A belt-driven shaft between two stages needs a bearing housing, 200 a year. Take the top face of its mounting plate as zero. The plate is 4 thick, with a 30 mm bore and two M4 threads on a 46 circle. The shaft runs in two 6000 bearings (26 by 10 by 8), kept apart by its shoulder, which lies from 6 to 18 above zero.

Two belts pull the same way: 280 N at 21.5 below zero and 93 N at 36.5 above. The lower wheel reaches up to 4.8 below zero and the upper one down to 31 above. Clamping washers on the plate leave a radius of 29 free. The shaft with both bearings must go in from above as one unit, stay put axially, and not be jammed by heat. Dry, inside a cover.

Taking moments about the upper bearing, the lower one carries (280 × 43.5 − 93 × 14.5) / 20 = about 540 N. That is light work for aluminium, so I turn the housing from 6061-T6.

One straight 26 mm bore takes both bearings, so they line up by themselves. Its floor lies 2 mm below the plate's top, inside the pilot, which puts the lower bearing as near its belt as the shaft's shoulder asks. A 23 mm lip holds the outer ring. At the top a circlip groove, 27.2 by 1.3, is cut in the same chucking and starts 0.1 mm above the upper bearing. The 1.2 mm circlip has another 0.1 mm in its groove, which makes 0.2 mm of end play, so the outer rings can slide as things warm up.

The body is 34 mm across and 29.5 high, 1.5 mm under the upper wheel. A 54 mm flange, 5 thick, gives the two screw heads a full seat and stays clear of the washers.

CAD program (FreeCAD, mm):

```python
"""Idler housing."""

import math
import FreeCAD as App
import Part
from FreeCAD import Vector

CLEAR = {3: 3.4, 4: 4.5, 5: 5.5, 6: 6.6, 10: 11}  # clearance holes
FIT = 0.04
LEAD = 0.5  # lead-in chamfers
FRAME40 = dict(pilot=30, holes=(46, 2, 45))
TENSION_T = 4
IDLER_D, IDLER_FLANGE, IDLER_FLANGE_H, IDLER_H, IDLER_LIP, IDLER_FLOOR = 34, 54, 5, 29.5, 23, -2
BEARING_D = 26
BEARING_W = 8
IDLER_SPAN = 12
CLIP_GROOVE, CLIP_GROOVE_W, IDLER_FLOAT = 27.2, 1.3, 0.1  # DIN 472; the outer rings slide in an H7 bore, with end play under the circlip


def circle_of(holes, x=0):
    """Points of a bolt circle: diameter, count, first angle."""
    d, count, first = holes
    return [(x + d / 2 * math.cos(a), d / 2 * math.sin(a)) for a in (math.radians(first + 360 * k / count) for k in range(count))]


def turned(profile):
    """A solid about z from its half section, as (radius, z)."""
    points = [Vector(r, 0, z) for r, z in profile]
    face = Part.Face(Part.makePolygon(points + points[:1]))
    return face.revolve(Vector(0, 0, 0), Vector(0, 0, 1), 360)


CLIP_AT = IDLER_FLOOR + 2 * BEARING_W + IDLER_SPAN + IDLER_FLOAT


def idler_housing_outside():
    pilot, flange, body = (FRAME40["pilot"] - FIT) / 2, IDLER_FLANGE / 2, IDLER_D / 2
    return [(pilot - LEAD, -TENSION_T), (pilot, LEAD - TENSION_T), (pilot, 0), (flange, 0), (flange, IDLER_FLANGE_H), (body, IDLER_FLANGE_H), (body, IDLER_H - LEAD), (body - LEAD, IDLER_H)]


def idler_housing_inside():
    r = BEARING_D / 2
    return [(r + LEAD, IDLER_H), (r, IDLER_H - LEAD), (r, IDLER_FLOOR), (IDLER_LIP / 2, IDLER_FLOOR), (IDLER_LIP / 2, -TENSION_T)]


housing = turned(idler_housing_outside() + idler_housing_inside())
housing = housing.cut(Part.makeCylinder(CLIP_GROOVE / 2, CLIP_GROOVE_W, Vector(0, 0, CLIP_AT)))
for x, y in circle_of(FRAME40["holes"]):
    housing = housing.cut(Part.makeCylinder(CLEAR[4] / 2, IDLER_FLANGE_H, Vector(x, y, 0)))

result = housing
Part.show(result)
```
